Design the stiffener of the strut that props up a desk calendar's display panel. It is covered in cloth, and the cloth forms a hinge at each end.

- Taking the lower hinge line as datum, the upper one lies 39.2 mm forward and 55.6 mm up when the calendar stands.
- The sections beyond both hinges are 2 mm thick inside 0.25 mm cloth. The lower hinge folds to 86 degrees, towards the inner faces; at the upper one the neighbour folds flat back on the strut's outer face. Each hinge gap is shared equally with the neighbour.
- The wrapped width is 221 mm, with 0.25 mm of cloth round every face and side edge.
- For packing, the strut is laid forward over tray walls whose tops are 3 mm below the lower hinge line. It comes to rest 3.9 degrees above level, with its front end over a lug on the middle wall; 62.5 mm forward of that line, the lug's top is 1.5 mm above it.
- A poke at the calendar's top puts up to 5 N of compression along it.
- It is used in offices, and 3,000 are needed a year.

The hinge lines are √(39.2² + 55.6²) = 68 mm apart. The lower fold, close to square, takes two lined boards, 4.5 mm. When the upper one is folded flat, its inner cloth has to span the same 4.5 mm. So each gap is 5 mm and this board loses 2.5 mm at each end. That leaves 63 mm. The width is 221 mm less two layers of cloth, 220.5 mm.

I use 2 mm greyboard. Wrapped, it is 2.5 mm thick and passes over the tray walls with 0.5 mm to spare. The lug is tighter: there the strut has risen 62.5 × sin 3.9° = 4.25 mm, so its underside is 1.75 mm above the hinge line and clears the lug by only about 0.2 mm. Strength isn't in question: with a stiffness of 2,000 MPa, a strip this wide and short buckles at about 600 N, against a load of 5 N.

A steel-rule die cuts it as a plain rectangle. The hinges are entirely in the cloth.

The model, in CadQuery:

```python
"""Strut board, drawn flat: y runs from the lower hinge line to the upper one, z from the board's outer face inwards."""

from math import cos, radians
import cadquery as cq

COVER_W = 221
COVER_D = 131.5
BOARD = 2
CLOTH = 0.25
EDGE_R = 0.5
HINGE_GAP = 5  # between two boards; a square fold takes twice a board and its lining
SPINE_H = 25.5  # up to the strut's hinge
PANEL_H = 125
FLAP_H = 59  # down to its hinge
LEAN = 25  # of the panel, from upright
TRAY_D = 120
STEP = 51
LOW_H = 20  # the walls behind the step
COVER_T = BOARD + 2 * CLOTH
BOARD_W = COVER_W - 2 * CLOTH
TRAY = cq.Location((0, COVER_D - COVER_T - TRAY_D, COVER_T))
FOOT_Y = STEP + EDGE_R + (COVER_T - 2 * EDGE_R) * cos(radians(LEAN))  # the foot touches the step and the low wall
FACE = (
    TRAY
    * cq.Location((0, FOOT_Y, LOW_H + EDGE_R), (1, 0, 0), 90 - LEAN)
    * cq.Location((0, -EDGE_R, COVER_T - EDGE_R))
)
FLAP = FACE * cq.Location((0, PANEL_H - FLAP_H, -2 * COVER_T))
LOW_AXIS, HIGH_AXIS = cq.Vector(0, COVER_D, SPINE_H), cq.Vector(*FLAP.toTuple()[0])
SPAN = HIGH_AXIS - LOW_AXIS


def sheet(width, start, end, thickness):
    """A flat rectangle from y = start to y = end."""
    return (
        cq.Workplane("XY", origin=(0, start, 0))
        .box(width, end - start, thickness, centered=(True, False, False))
    )


start = HINGE_GAP / 2
end = SPAN.Length - HINGE_GAP / 2

result = sheet(BOARD_W, start, end, BOARD)
```
